Some glasses grip the head with four thin steel prongs, two a side, instead of hooking over the ears. Each prong needs a soft end.

- Datum: the start of the prong's flat end. From there the steel is 2.3 mm wide and 0.61 mm thick, and finishes in a 3.2 mm round head centred 7.5 mm on.
- The flat side of the prong faces the head. Grip is about 1 N, and 2.5 N at worst.
- Friction on skin does the holding, so it must not be slippery.
- It is pushed on by hand, stays on while the glasses are pulled off the head, and can be removed for washing.
- The four places are left and right, upper and lower; one part should serve them all.
- Colour: pink. Needed: 80,000 a year.

Silicone grips skin, stands washing and takes colour, so I press the tip in pink silicone and cure it round a steel blade that leaves the pocket.

The pocket follows the prong's end: 2.3 mm wide, opening into a 3.2 mm circle. To get past the round head the mouth must stretch by about 40%, which silicone does easily, and it then closes behind the head. The pocket is 0.41 mm thick for 0.61 mm steel, so it also squeezes the flat faces.

At 3.7 mm thick, the tip keeps about 1.6 mm of silicone over the middle of each flat face of the steel. Its outline is a rounded, slightly lopsided paddle, about 12 x 6 mm, and the face edges are rounded by 1.6 mm so that no rim digs in. Both faces are the same, so turning it over gives the opposite hand. A fine mould seam, 0.1 mm high, runs round the edge, away from the skin.

The part in CadQuery (millimetres):

```python
"""Tip."""

import cadquery as cq

TEMPLE_T = 0.61
SQUEEZE = 0.2  # silicone pockets are this much thinner than the metal in them
TANG_W = 2.3
TANG_L, TANG_HEAD = 7.5, 3.2  # a round head keeps the tip on
TIP_CORNERS = [(-1, -2.5, 1.7), (10.2, -3.7, 3), (12.7, 2.5, 2), (1, 2.3, 1.7)]
TIP_T, TIP_EDGE = 3.7, 1.6
SEAM_W, SEAM_H = 0.25, 0.1


def tip_pocket():
    # the room for a prong's tang, open through the tip's mouth
    thickness = TEMPLE_T - SQUEEZE
    return (
        cq.Workplane("XZ", origin=(0, thickness / 2, 0))
        .rect(2 * TANG_L, TANG_W)
        .extrude(thickness)
        .moveTo(TANG_L, 0)
        .circle(TANG_HEAD / 2)
        .extrude(thickness)
    )


corners = [(x, y) for x, y, _ in TIP_CORNERS]
outline = cq.Sketch().polygon(corners + corners[:1])
for x, y, radius in TIP_CORNERS:
    outline = (
        outline.reset()
        .vertices(cq.selectors.NearestToPointSelector((x, y, 0)))
        .fillet(radius)
    )
outline.reset()

seam_wire = outline.wires().val().offset2D(SEAM_H)[0]
outline.reset()

tip = (
    cq.Workplane("XZ", origin=(0, TIP_T / 2, 0))
    .placeSketch(outline)
    .extrude(TIP_T)
    .faces("|Y")
    .edges()
    .fillet(TIP_EDGE)
)
seam = (
    cq.Workplane("XZ", origin=(0, SEAM_W / 2, 0))
    .placeSketch(cq.Sketch().face(seam_wire))
    .extrude(SEAM_W)
)

result = tip.union(seam).cut(tip_pocket())
```
